- Rotating three-phase winding of a small exciter. Through six diodes on the same shaft it feeds an alternator's field with 6 A DC. One a machine, 400 a year.
- It fills 12 slots in a laminated core 25 long. Each slot is 9 wide and lined with 0.3 of paper; between liner and wedge, the winding has radii 38.8 to 50.7.
- Liners and wedges stand 2 out of the core at both ends.
- Along the shaft, from the core's face on the diode side: diodes end 13 before it, and the bearing's fixed housing begins 39 beyond it.
- Near the shaft, the diode carrier's sleeve has a radius of 25.
- The fixed exciter stator, bore 111, is slid on over the finished winding.
- Speed is 3,000 rpm; fan air passes by.

A three-phase bridge that gives 6 A DC draws 0.816 × 6 = 4.9 A in each phase. Enamelled copper wire of 1.0 mm carries that at 4.9 / 0.785 = 6.2 A/mm², which the fan air can cool.

The phases are joined in star and wound straight into the lined slots. Each slot takes 60 wires: 47 mm² of copper in a space of 8.4 × 11.9 = 100 mm². Varnish then bonds the wires, since the end turns have no wedge to hold them at 3,000 rpm.

The end turns form a ring at each end, 9 mm long, beginning where the liners stop. That puts them 2 mm from the diodes on one side and 3 mm from the bearing housing on the other. Their outside is 102 mm, so the stator's 111 mm bore passes over with 4.5 mm all round. Their 58 mm bore clears the diode carrier's sleeve by 4 mm.

The model, in build123d:

```python
"""Exciter rotor winding. Its z runs along the shaft toward the bearing; the core's face on the diode side lies at z = 310."""

import math
from build123d import *

ADD = Mode.ADD
LINER = 0.3
EXCITER_Z = (310, 335)
EXCITER_SLOTS = 12
EXCITER_SLOT = ((38.5, 52), 9)
EXCITER_WEDGE = (51, 52)
EXCITER_TURNS = (2, 11)


def about(size, middle=0):
    return middle - size / 2, middle + size / 2


def rounded_wire(points, radii, closed):
    """Straight runs through the points, with an arc of the given radius at each."""
    points, turns = [Vector(p) for p in points], []
    for k, (p, r) in enumerate(zip(points, radii)):
        if r:
            a, b = (points[k - 1] - p).normalized(), (points[(k + 1) % len(points)] - p).normalized()
            half = math.radians(a.get_angle(b)) / 2
            turns.append((p + a * (r / math.tan(half)), p + (a + b).normalized() * (r / math.sin(half) - r), p + b * (r / math.tan(half))))
        else:
            turns.append((p,))
    edges = []
    for turn, following in zip(turns, turns[1:] + turns[:closed]):
        if len(turn) == 3:
            edges.append(Edge.make_three_point_arc(*turn))
        if (following[0] - turn[-1]).length > 1e-6:
            edges.append(Edge.make_line(turn[-1], following[0]))
    return Wire(edges)


def outline(*points):
    """A face through corners (u, v) or (u, v, radius)."""
    return Face(rounded_wire([p[:2] for p in points], [p[2] if len(p) > 2 else 0 for p in points], True))


def patch(u, v, r=0):
    return outline((u[0], v[0], r), (u[1], v[0], r), (u[1], v[1], r), (u[0], v[1], r))


def discs(d, *middles):
    return [Face(Wire.make_circle(d / 2, Plane((u, v, 0)))) for u, v in middles or [(0, 0)]]


def around(face, count, start=0):
    return [face.rotate(Axis.Z, start + 360 * k / count) for k in range(count)]


def prism(axis, span, *faces, mode=ADD):
    """Extrudes a sketch over a span of an axis. The sketch's u and v are y, z for X; x, z for Y; x, y for Z."""
    low, high = sorted(span)
    plane = {"X": Plane.YZ.offset(low), "Y": Plane.XZ.offset(-high), "Z": Plane.XY.offset(low)}[axis]
    with BuildSketch(plane) as sketch:
        add(faces)
    extrude(sketch.sketch, amount=high - low, dir=plane.z_dir, mode=mode)


def inset(span, by):
    return span[0] + by, span[1] - by


def ring(axis, span, outside, bore, middle=(0, 0), mode=ADD):
    prism(axis, span, discs(outside, middle)[0] - discs(bore, middle)[0], mode=mode)


EXCITER_LINED = inset(EXCITER_Z, -EXCITER_TURNS[0])

span, bore = inset((EXCITER_SLOT[0][0], EXCITER_WEDGE[0]), LINER), 58
with BuildPart() as winding:
    prism("Z", EXCITER_LINED, *around(patch(span, about(EXCITER_SLOT[1] - 2 * LINER), LINER), EXCITER_SLOTS))
    for z in zip(EXCITER_LINED, inset(EXCITER_Z, -EXCITER_TURNS[1])):  # end turns
        ring("Z", z, 2 * EXCITER_WEDGE[0], bore)

result = winding.part
```
